- Inboard half of the fold in a drone's arm; the outer arm hangs down for transport. 1,800 a year.
- Datum: arm axis at the plane where the halves meet; distances inboard unless stated.
- Stub: 40 mm round neck ending 19 inboard, machined back to 83, with a 4.1 cross hole 40 inboard.
- Fold pin: 6 mm, level, 4 outboard and 32 below the axis. The other half's tongue is 18 wide over its bushes.
- Heel pad: 12 × 16 × 5 mm, glued to this half between the fork's cheeks, 6 to 18 inboard and 23 below the axis. The other half's heel stops on it when the arm hangs.
- Latch cam: turns on an M6 shoulder screw 9 inboard, on a seat 30 above the axis. It needs a 2.5 mm stop pin 6.5 outboard of its screw and a 4 × 9 ball plunger 7.5 inboard.
- Leads pass through a 34 mm bore.
- An 8 mm hose runs 36 below the axis up to 44 inboard.
- Load: 94 N m upward about the pin.
- Dust, spray.

Lift closes the joint, so the half needs a flat face, a strong pin seat and a firm grip on the stub. I mill it from an extruded 6061-T6 section that already has the barrel, flange and keel, which saves most of the cutting on 1,800 pieces.

The barrel is 46 mm round and grips 58 mm of neck. A 1.5 mm slit and two M3 screws close it, and a cross bolt stops it from turning or sliding. The ears end 30.5 mm below the axis, 1.5 mm above the hose.

If the faces bear only at axis height, the pin pulls with 94 / 0.032 = 2.9 kN. Two cheeks of 8.4 mm take that at 29 MPa in bearing. The fork is 18.2 mm wide, 0.2 more than the tongue.

A post 12 mm wide on top carries the latch's thread and the holes for its stop pin and plunger.

CAD program (CadQuery, mm):

```python
"""Fixed hinge. x runs outward from the drone's centre and z up; the brief's datum is at x = 493, z = 0."""

import cadquery as cq

FOLD_X = 497
FOLD_Z = -32
PITCH = {3: 0.5, 4: 0.7, 5: 0.8, 6: 1}
CLEAR = {3: 3.4, 4: 4.5, 5: 5.5, 6: 6.6}  # clearance holes; each screw that goes into a metal thread without a lock nut gets thread locker
STUB_END = 474
TUBE_D = 40
HINGE_D, HINGE_FLAT, HINGE_VOID, KEEL_HALF, LUG_R, POST_HALF, POST_TOP = 46, 22.5, 34, 18, 8, 6, 30
FLANGE_R, VOID_CHAMFER = 9, 1.5  # each half ends in a square flange; the leads slide over its chamfer
JOINT_X = 493
FIXED_START = 416
HEEL_Z = -54
FORK_START = 476
FORK_HALF = 9.1
CHEEK_HALF = 17.5
PIN_D = 6
EAR_HALF, EAR_Z, EAR_SCREW_Z, EAR_L, EAR_SCREW_IN, SLIT = 8, -30.5, -26.2, 33, (7, 26), 1.5
FIXED_BOLT_X = 453
FIXED_SAW_X = 452
SAW_D, SAW_DROP = 40, 6.5  # the slitting saw, and its axis under the ears
LATCH_X = 484
POST_START = 473
STOP_R, STOP_PIN_D, STOP_PIN_L, STOP_GROOVE = 6.5, 2.5, 8, 3  # a pin on the post runs in a groove under the cam
DETENT_R = 7.5
PLUNGER_D = 4
PLUNGER_L = 9
X, Y, Z = cq.Vector(1, 0, 0), cq.Vector(0, 1, 0), cq.Vector(0, 0, 1)


def outline(points):
    """A polygon with rounded corners; a point's third number is its own radius."""
    sketch = cq.Sketch().polygon([p[:2] for p in points + points[:1]])
    for x, y, *r in points:
        if r:
            sketch = sketch.vertices(cq.selectors.NearestToPointSelector((x, y, 0))).fillet(r[0]).reset()
    return sketch


def rod(d, at, along, length):
    """A round bar from a point."""
    return cq.Workplane(obj=cq.Solid.makeCylinder(d / 2, length, cq.Vector(*at), along))


def countersink(d, at, along):
    """A 90 degree mouth of d at the start of a hole."""
    return cq.Workplane(obj=cq.Solid.makeCone(d / 2, 0, d / 2, cq.Vector(*at), along))


def tapped(d, at, along, depth):
    """A thread at its major diameter, with three pitches of tap drill under it. The latch's runs through the wall into the leads' bore."""
    return rod(d, at, along, depth).union(rod(d - PITCH[d], at, along, depth + 3 * PITCH[d]))


def block(x0, x1, y0, y1, z0, z1):
    return cq.Workplane("XY").box(x1 - x0, y1 - y0, z1 - z0, centered=False).translate((x0, y0, z0))


KEEL_Z, HINGE_FLOOR = FOLD_Z - LUG_R, -HINGE_D / 2


def hinge_profile(x0, x1):
    """The extruded profile that the half is cut from; behind the flange it is milled to a round barrel."""
    flange = (
        block(POST_START, x1, -HINGE_FLAT, HINGE_FLAT, 0, HINGE_D / 2)
        .edges("|X and >Z")
        .fillet(FLANGE_R)
        .union(block(POST_START, x1, -POST_HALF, POST_HALF, 0, POST_TOP + 1))
    )
    return (
        rod(HINGE_D, (x0, 0, 0), X, x1 - x0)
        .intersect(block(x0 - 1, x1 + 1, -HINGE_FLAT, HINGE_FLAT, -HINGE_D, HINGE_D))
        .union(block(x0, x1, -KEEL_HALF, KEEL_HALF, HEEL_Z - 1, 0))
        .union(flange)
        .cut(rod(HINGE_VOID, (x0 - 1, 0, 0), X, x1 - x0 + 2))
    )


def fixed_corners():
    """The fixed half seen from the side: clamp ears, fork and latch post."""
    ear = FIXED_START + EAR_L
    return [
        (FIXED_START, EAR_Z),
        (ear, EAR_Z),
        (ear + 7, HINGE_FLOOR, 6.5),
        (FORK_START, HINGE_FLOOR, 6.5),
        (FORK_START + 3, KEEL_Z, 3),
        (FOLD_X + LUG_R, KEEL_Z, LUG_R - 0.01),
        (FOLD_X + LUG_R, FOLD_Z + LUG_R, LUG_R - 0.01),
        (JOINT_X, FOLD_Z + LUG_R),
        (JOINT_X, POST_TOP),
        (FIXED_START, POST_TOP),
    ]


def socket_bore(at, along, depth):
    mouth = cq.Solid.makeCone(TUBE_D / 2 + 0.63, TUBE_D / 2 + 0.03, 0.6, cq.Vector(*at), along)
    return rod(TUBE_D + 0.06, at, along, depth).union(cq.Workplane(obj=mouth))


def clamp_holes(d, x, z, half):
    """Clearance in the near ear, thread in the far one."""
    return rod(CLEAR[d], (x, half, z), -Y, half).union(rod(d, (x, 0, z), -Y, half))


def saw_cut(x0, x1, ear_z):
    """The clamping slit, as the saw leaves it on its way from x0 to x1."""
    return (
        cq.Workplane("XZ", origin=((x0 + x1) / 2, SLIT / 2, ear_z - SAW_DROP))
        .slot2D(x1 - x0 + SAW_D, SAW_D)
        .extrude(SLIT)
    )


def make_fixed_hinge():
    side = cq.Workplane("XZ", origin=(0, HINGE_D, 0)).placeSketch(outline(fixed_corners())).extrude(2 * HINGE_D)
    half = (
        hinge_profile(FIXED_START, FOLD_X + LUG_R + 1)
        .intersect(side)
        .cut(socket_bore((FIXED_START, 0, 0), X, STUB_END - FIXED_START))
        .cut(countersink(HINGE_VOID + 2 * VOID_CHAMFER, (JOINT_X, 0, 0), -X))
        .cut(block(FORK_START - 10, FOLD_X + 10, -FORK_HALF, FORK_HALF, KEEL_Z - 1, HINGE_FLOOR))
    )
    for s in (1, -1):
        half = half.cut(block(FIXED_START, FORK_START - 10, *sorted((s * EAR_HALF, s * HINGE_D)), KEEL_Z, HINGE_FLOOR))
        half = half.cut(block(FIXED_START, FOLD_X + 10, *sorted((s * CHEEK_HALF, s * HINGE_D)), KEEL_Z, HINGE_FLOOR))
    half = half.cut(saw_cut(FIXED_START - SAW_D, FIXED_SAW_X, EAR_Z))
    for d in EAR_SCREW_IN:
        half = half.cut(clamp_holes(3, FIXED_START + d, EAR_SCREW_Z, EAR_HALF))
    half = half.cut(rod(4.1, (FIXED_BOLT_X, HINGE_D, 0), -Y, 2 * HINGE_D))
    half = half.cut(rod(PIN_D, (FOLD_X, HINGE_D, FOLD_Z), -Y, 2 * HINGE_D))
    for s in (1, -1):
        half = half.cut(countersink(PIN_D + 0.6, (FOLD_X, s * CHEEK_HALF, FOLD_Z), Y * -s))
    return (
        half.cut(tapped(6, (LATCH_X, 0, POST_TOP), -Z, 15.5))
        .cut(rod(STOP_PIN_D, (LATCH_X + STOP_R, 0, POST_TOP), -Z, STOP_PIN_L - STOP_GROOVE + 1.5))
        .cut(rod(PLUNGER_D, (LATCH_X - DETENT_R, 0, POST_TOP), -Z, PLUNGER_L))  # the plunger stands on its floor
    )


result = make_fixed_hinge()
```
